On a tracked robot's left side, as seen from its nose, one upright wall carries the whole running gear and closes the hull; 300 are needed a year. Heights are from the ground and lengths from mid-hull, nose negative.

A gear motor sits inside, its 12 mm boss at (-225, 85) and its M3 screws on a 31 mm circle round (-221.5, 79); its fan blows out through the wall. Four wheel hangers bolt on outside with M6 at ±45 and ±135, 75 and 91.6 high; each brings up to 194 N upward, 29 mm out from the wall. An idler's M6 axle at (221, 85) and its M4 stay at (181, 88) need 20 mm of adjustment. M4 bolts at (-198, 91.5), (-161, 91.5) and (-165, 63.5) hold an outboard drive bearing.

The floor's underside is at 55. Covers rest at 111.5 and are screwed down 30.5 mm inside the wall's outer face, M5 at 181 and M4 at -197.5. An aerial with a 10 mm stud goes outside at (89, 78). The hull ends at ±244; its nose cover slopes down at 57° from -227, and its lamp face turns in at 45° below 72. The lid's front edge, at -190, swings down to 101 as the lid opens.

Each hanger brings 194 × 29 = 5.6 N m into the wall, so this sheet is 2 mm S235, laser-cut, folded and welded to the floor. Clinch nuts give the M6 and M4 bolts full threads, and the hangers and the drive bearing can be fitted without reaching into the hull.

The top edge folds inward as a flange that stiffens the wall and carries the covers. Two lugs run further in, to 37.5 mm from the wall's outer face, to reach the cover screws. Reliefs 2.5 mm wide separate the flanges from the upright edges beside them.

The lower edge runs on 9 mm below the floor as a skirt, with 8 mm radii at its corners. Two slots let the idler's axle and stay slide together by 20 mm. Three slots of 3 × 18 mm let out the motor's air. The aerial's hole is 10.4 mm.

The part in OpenSCAD (millimetres):

```openscad
// Left wall. x runs from the hull's middle, so the wall's outer face lies at x = -96.5.

$fn = 96;
eps = 0.01;

DECK = 113; // top of the lid above the ground
SHEET = 1.5;
WALL = 2;
HULL_Y = 244;
WALL_OUT = 96.5;
WALL_IN = WALL_OUT - WALL;
RIM = DECK - SHEET; // the covers lie here
BELLY = DECK - 58; // underside of the floor
CHIN = DECK - 41; // the lamp face turns in at 45 degrees here
// the walls run on below the floor
SKIRT = DECK - 67;
SKIRT_RISE = 30;
SKIRT_R = 8;
LIP_Y = SHEET - HULL_Y;
FLANGE_X = 81;
FLANGE_END = 200;
// lugs of the flanges
TAB_X = 59;
NOSE_TAB = [-191.8, -203.5];
KNOB_TAB = 173;
RELIEF = 2.5;
CORNER_R = 3;
// each motor's fan draws air through the bulkhead and blows it out through its wall
VENT = [3, 18];
VENT_Z = 73;
VENT_PITCH = 6;
OUTLET_Y = -193;
OUTLETS = 3;
NOSE_KNEE = -227;
NOSE_SLOPE = 57;
NOSE_TOP_SCREW = [66, -197.5];
KNOB_AT = [66, 181];
HINGE_NOTCH = [-180.5, DECK - 13]; // the lid's front edge swings down into the walls
PITCH = 10.6;
LINKS = 101;
LINK_IN = 1.9;
CLEAT = 2.6;
DRIVE_Y = -225;
DRIVE_Z = DECK - 28;
TEETH = 12;
PITCH_R = PITCH / 2 / sin(180 / TEETH);
MOTOR_OFF = 7;
MOTOR_TURN = 30;
MOTOR_RING = 31;
MOTOR_BOSS = [12, 6];
MOTOR_SCREWS = [30, 150, 210, 330];
TIES = [[-198, DECK - 21.5], [-161, DECK - 21.5], [-165, DECK - 49.5]]; // bolts of the drive plate
WHEEL_D = 24;
WHEEL_Z = CLEAT + LINK_IN + WHEEL_D / 2;
GROUND_LINKS = 31;
SETS = 4;
END_WHEEL_Y = (GROUND_LINKS - 1) * PITCH / 2;
LEG = [-24, -22];
PIVOTS = [for (k = [0 : SETS - 1]) (END_WHEEL_Y + LEG[0]) * (2 * k / (SETS - 1) - 1)];
HANGER_SCREW_Z = 75;
IDLER_D = 36;
IDLER_TRAVEL = 10;
IDLER_SPARE = 10;
STAY = [-40, 3];
AERIAL_AT = [89, 78];
AERIAL_STUD = [10, 7];
CLEAR_3 = 3.4;
CLEAR_4 = 4.5;
CLEAR_6 = 6.4;
// shanks of the clinch nuts
CLINCH_4 = 5.4;
CLINCH_5 = 6.4;
CLINCH_6 = 8.7;

function polar(r, degrees, about = [0, 0]) =
    [about[0] + r * cos(degrees), about[1] + r * sin(degrees)];

function bearing_of(a, b) = atan2(b[1] - a[1], b[0] - a[0]);

function arc(r, start, turn, about, steps = 24) =
    [for (i = [0 : steps]) polar(r, start + turn * i / steps, about)];

// The arc that rounds corner p between a and b, where the outline turns left.
function rounded(a, p, b, r) =
    let (way = bearing_of(a, p),
         turn = (bearing_of(p, b) - way + 360) % 360,
         centre = polar(r / cos(turn / 2), way + turn / 2 + 90, p))
    arc(r, way - 90, turn, centre);

// A band drawn anticlockwise round circles [u, v, r]: for each, the angle at which it arrives and the angle through which it wraps.
function wraps(circles) =
    let (n = len(circles),
         leave = [for (k = [0 : n - 1])
             let (a = circles[k], b = circles[(k + 1) % n])
             bearing_of(a, b) - acos((a[2] - b[2]) / norm([b[0] - a[0], b[1] - a[1]]))])
    [for (k = [0 : n - 1])
        let (arrive = leave[(k + n - 1) % n])
        [arrive, ((leave[k] - arrive) % 360 + 360) % 360]];

// Radius of the track pins round a plain wheel.
function wrap_radius(wheel) = norm([wheel / 2 + LINK_IN, PITCH / 2]);

// Where the rising function miss passes 0.
function solve(miss, low, high, steps = 36) =
    steps == 0 ? low :
    let (mid = (low + high) / 2)
    miss(mid) > 0 ? solve(miss, low, mid, steps - 1) : solve(miss, mid, high, steps - 1);

TOP_RUN = DRIVE_Z + PITCH_R;
IDLER_Z = TOP_RUN - wrap_radius(IDLER_D);
ROLLER_Z = TOP_RUN - LINK_IN - WHEEL_D / 2;

function on_path(t, wheels, arcs) =
    let (k = min(floor(t / 2), 3),
         f = t - 2 * k,
         start = arcs[k][0],
         turn = arcs[k][1])
    f < 1 || k == 3 ? polar(wheels[k][2], start + turn * f, wheels[k]) :
    let (a = polar(wheels[k][2], start + turn, wheels[k]),
         b = polar(wheels[k + 1][2], start + turn, wheels[k + 1]))
    a + (b - a) * (f - 1);

// The pin that lies a number of links after the given one, which is at t on the path.
function pin_after(links, pin, t, wheels, arcs) =
    links == 0 ? pin :
    let (next = solve(function (u) norm(on_path(u, wheels, arcs) - pin) - PITCH, t, t + 1.5))
    pin_after(links - 1, on_path(next, wheels, arcs), next, wheels, arcs);

// The last pin [y, z] of one track: along the ground, up round the idler, back to the sprocket and down.
function last_pin(idler_y) =
    let (wheels = [[END_WHEEL_Y, WHEEL_Z, wrap_radius(WHEEL_D)],
                   [idler_y, IDLER_Z, wrap_radius(IDLER_D)],
                   [DRIVE_Y, DRIVE_Z, PITCH_R],
                   [-END_WHEEL_Y, WHEEL_Z, wrap_radius(WHEEL_D)]])
    pin_after(LINKS - GROUND_LINKS - 1, [GROUND_LINKS / 2 * PITCH, CLEAT], 0.5, wheels, wraps(wheels));

FIRST_PIN = [-GROUND_LINKS / 2 * PITCH, CLEAT];
IDLER_Y = solve(function (y) norm(last_pin(y) - FIRST_PIN) - PITCH, 213, 225); // where the track is taut
GEARBOX_AT = polar(MOTOR_OFF, MOTOR_TURN - 90, [DRIVE_Y, DRIVE_Z]);
MOTOR_HOLES = [for (a = MOTOR_SCREWS) polar(MOTOR_RING / 2, a + MOTOR_TURN, GEARBOX_AT)];
HANGER_BOLTS = [for (y = PIVOTS, z = [HANGER_SCREW_Z, ROLLER_Z]) [y, z]];

bend = RIM - 2 * WALL;
knee = NOSE_KNEE + 2;

module holes(d, places) {
    for (p = places) translate(p) circle(d = d);
}

// A slot along x, by the distance between the centres of its ends.
module slot(length, d) {
    hull()
        for (x = [-length / 2, length / 2]) translate([x, 0]) circle(d = d);
}

module web_outline() {
    lip = [LIP_Y, BELLY];
    front = [LIP_Y + SKIRT_RISE, SKIRT];
    back = [HULL_Y - (CHIN - SKIRT), SKIRT];
    chin = [HULL_Y, CHIN];
    polygon(concat(
        [lip],
        rounded(lip, front, back, SKIRT_R),
        rounded(front, back, chin, SKIRT_R),
        [chin, [HULL_Y, RIM],
         [FLANGE_END + RELIEF, RIM], [FLANGE_END + RELIEF, bend - WALL], [FLANGE_END, bend - WALL], [FLANGE_END, bend],
         [HINGE_NOTCH[0], bend], HINGE_NOTCH, [NOSE_TAB[0], HINGE_NOTCH[1]], [NOSE_TAB[0], bend], [NOSE_TAB[1], bend],
         [NOSE_TAB[1], bend - WALL], [NOSE_TAB[1] - RELIEF, bend - WALL], [NOSE_TAB[1] - RELIEF, RIM], [knee, RIM],
         [LIP_Y, RIM - (knee - LIP_Y) * tan(NOSE_SLOPE)]]));
}

module web() {
    difference() {
        web_outline();
        translate([DRIVE_Y, DRIVE_Z]) circle(MOTOR_BOSS[0] / 2 + 0.15);
        holes(CLEAR_3, MOTOR_HOLES);
        holes(CLINCH_4, TIES);
        holes(CLINCH_6, HANGER_BOLTS);
        translate([IDLER_Y + (IDLER_SPARE - IDLER_TRAVEL) / 2, IDLER_Z]) {
            slot(IDLER_TRAVEL + IDLER_SPARE + 6 - CLEAR_6, CLEAR_6);
            translate(STAY) slot(IDLER_TRAVEL + IDLER_SPARE, CLEAR_4);
        }
        for (k = [0 : OUTLETS - 1])
            translate([OUTLET_Y + (k - (OUTLETS - 1) / 2) * VENT_PITCH, VENT_Z])
                rotate(90) slot(VENT[1] - VENT[0], VENT[0]);
        translate(AERIAL_AT) circle(AERIAL_STUD[0] / 2 + 0.2);
    }
}

// The bent rim of the sheet, from y = start down to y = end.
module flange(start, end) {
    centre = [WALL_OUT - 2 * WALL, bend];
    translate([0, start, 0])
        rotate([90, 0, 0])
            linear_extrude(start - end)
                polygon(concat(
                    [[WALL_OUT, bend - 1]],
                    arc(2 * WALL, 0, 90, centre),
                    [[FLANGE_X, RIM], [FLANGE_X, RIM - WALL]],
                    arc(WALL, 90, -90, centre),
                    [[WALL_IN, bend - 1]]));
}

module lug(start, end, hole, d) {
    translate([0, 0, RIM - WALL])
        linear_extrude(WALL)
            difference() {
                hull() {
                    for (y = [end + CORNER_R, start - CORNER_R])
                        translate([TAB_X + CORNER_R, y]) circle(CORNER_R);
                    translate([FLANGE_X, end]) square([eps, start - end]);
                }
                translate(hole) circle(d = d);
            }
}

mirror([1, 0, 0]) {
    translate([WALL_IN, 0, 0])
        rotate([90, 0, 90])
            linear_extrude(WALL) web();
    flange(FLANGE_END, HINGE_NOTCH[0]);
    flange(NOSE_TAB[0], NOSE_TAB[1]);
    lug(FLANGE_END, KNOB_TAB, KNOB_AT, CLINCH_5);
    lug(NOSE_TAB[0], NOSE_TAB[1], NOSE_TOP_SCREW, CLINCH_4);
}
```
